This is the hinge of a robot's wrist. The tool plate's block swings through 90° between two fixed cheeks, twice a shot, a million shots a year, and your part is what it swings on.

All widths are from the middle between the cheeks. Their inner faces are at ±11 and their outer faces at ±17.5, with 8 mm bores in line. The block between them has two oil-soaked bronze bushes of 8 mm bore, each running from about 3 to 11 mm out. The hinge carries up to 600 N across its axis and hardly any along it.

Outside the cheeks there is room up to ±22 and within 8 mm of the axis. A fitter must be able to take the part out at the press, with hand tools, to change the bushes. Nothing may squeeze the cheeks together. One per robot, 400 a year.

Plain bronze bushes want a smooth steel journal, so the pin is turned from C45 and blackened. It is 7.97 mm across, which lets it slide into the 8 mm bores by hand.

Each cheek takes 300 N, about 7.4 mm from the middle of the bush beside it. Bending is then 300 x 7.4 / 49.7 = 45 MPa, which is easy for this steel.

A head 12 mm across and 2 thick stops it on one side. On the other, a groove 6 mm across and 0.8 wide takes an E-clip, which a fitter can pull off with pliers. The groove lies outside the cheek, where the pin carries no bending. From head to groove it measures 35.1 mm over cheeks of 35, so nothing is squeezed. The end stands 2.9 mm out of the cheek, within the 4.5 allowed.

The model, in build123d:

```python
"""Pivot pin. z runs along the hinge's axis, from the outer face of the cheek under the head: the middle between the cheeks is at z = 17.5."""

import math
from build123d import *

PIN_PLAY = 0.03
PIN_END = 2
CHEEKS_W = 35
PIVOT_D = 8
PIVOT_GROOVE = (6, 0.8)
PIVOT_PIN = (PIVOT_D, CHEEKS_W + 0.1, (12, 2), PIVOT_GROOVE)


def profile(corners, mode=Mode.ADD):
    """A closed outline through (u, v) or (u, v, corner radius)."""
    ends = []
    for before, corner, after in zip(corners[-1:] + corners[:-1], corners, corners[1:] + corners[:1]):
        tip, radius = Vector(corner[:2]), corner[2] if len(corner) > 2 else 0
        a, b = (Vector(before[:2]) - tip).normalized(), (Vector(after[:2]) - tip).normalized()
        half = math.radians(a.get_angle(b)) / 2
        leg = radius / math.tan(half) if radius else 0
        ends.append((tip + a * leg, tip + (a + b).normalized() * (radius / math.sin(half) - radius) if radius else None, tip + b * leg))
    edges = []
    for (start, crest, end), (following, _, _) in zip(ends, ends[1:] + ends[:1]):
        if crest is not None:
            edges.append(Edge.make_three_point_arc(start, crest, end))
        if (following - end).length > 1e-6:
            edges.append(Edge.make_line(end, following))
    face = Face(Wire(edges))
    add(face if face.normal_at().Z > 0 else -face, mode=mode)


def headed_pin(d, grip, head, groove):
    """Its head lies under z = 0; an E-clip sits in the groove beyond the grip."""
    r, neck, end = (d - PIN_PLAY) / 2, groove[0] / 2, grip + groove[1] + PIN_END
    with BuildPart() as pin:
        with BuildSketch(Plane.XZ):
            profile([(0, -head[1]), (head[0] / 2, -head[1]), (head[0] / 2, 0), (r, 0), (r, grip), (neck, grip), (neck, grip + groove[1]), (r, grip + groove[1]), (r, end - 0.5), (r - 0.5, end), (0, end)])
        revolve(axis=Axis.Z)
    return pin.part


result = headed_pin(*PIVOT_PIN)
```
